This panel closes the front of a drone's battery box, which is 140 mm wide and 106 mm high and open at the back for loading. Four lengthwise corner bars end behind it, each with an M3 thread in its end; the threads form a rectangle 129.6 mm wide and 95.6 mm high, its lower side 5.2 mm above the box's lower edge. A 5 kg payload hangs from the lower bars, and 2.7 kg of battery packs are strapped to the floor, which is screwed to them; together they can push these bars sideways with up to their own weight, 76 N, when the aircraft banks; 150 are needed a year, light and cheap.

With its back open, the box could lean sideways like an empty frame. A flat panel screwed to all four bars stops that, because it is loaded only in its own plane. The push of 76 N over a height of 95.6 mm becomes 76 x 95.6 / 129.6 = 56 N up and down at the sides, which is little for M3 screws in a 2 mm sheet.

Phenolic laminate is therefore enough, and it is routed to the box's full 140 x 106 mm so that it covers the ends of bars and side panels. Corners have a 2 mm radius, and the four screw holes are 3.2 mm.

Three slots 4 mm wide pass through the panel: a short level one near the top, and one sloping down to either side. They stay clear of the screws and leave the edges whole.

CAD program (OpenSCAD, mm):

```openscad
// Box front.

$fn = 96;

SHEET = 2;
M3_CLEAR = 3.2;
BOX_W = 140;
BOX_LOW = 264;
BOX_TOP = 370;
BAR = 6.35;
BAR_IN = 2;
BAR_X = BOX_W / 2 - SHEET - BAR / 2;
BAR_Z = [BOX_LOW + BAR_IN + BAR / 2, BOX_TOP - BAR_IN - BAR / 2];
FRONT_SLOTS = [[17, 353], [60, 311]];
FRONT_SLOT_W = 4;
FRONT_R = 2;
TOP_SLOT_L = 26;

module slot(a, b, w) {
    hull()
        for (p = [a, b])
            translate(p) circle(d = w);
}

module front() {
    p0 = FRONT_SLOTS[0] - [0, BOX_LOW];
    p1 = FRONT_SLOTS[1] - [0, BOX_LOW];
    top_x = (TOP_SLOT_L - FRONT_SLOT_W) / 2;
    top_y = p0[1] + 5;

    linear_extrude(SHEET)
        difference() {
            offset(r = FRONT_R) offset(delta = -FRONT_R)
                translate([-BOX_W / 2, 0]) square([BOX_W, BOX_TOP - BOX_LOW]);

            for (side = [-1, 1])
                slot([side * p0[0], p0[1]], [side * p1[0], p1[1]], FRONT_SLOT_W);

            slot([-top_x, top_y], [top_x, top_y], FRONT_SLOT_W);

            for (x = [-BAR_X, BAR_X], z = BAR_Z)
                translate([x, z - BOX_LOW]) circle(d = M3_CLEAR);
        }
}

front();
```
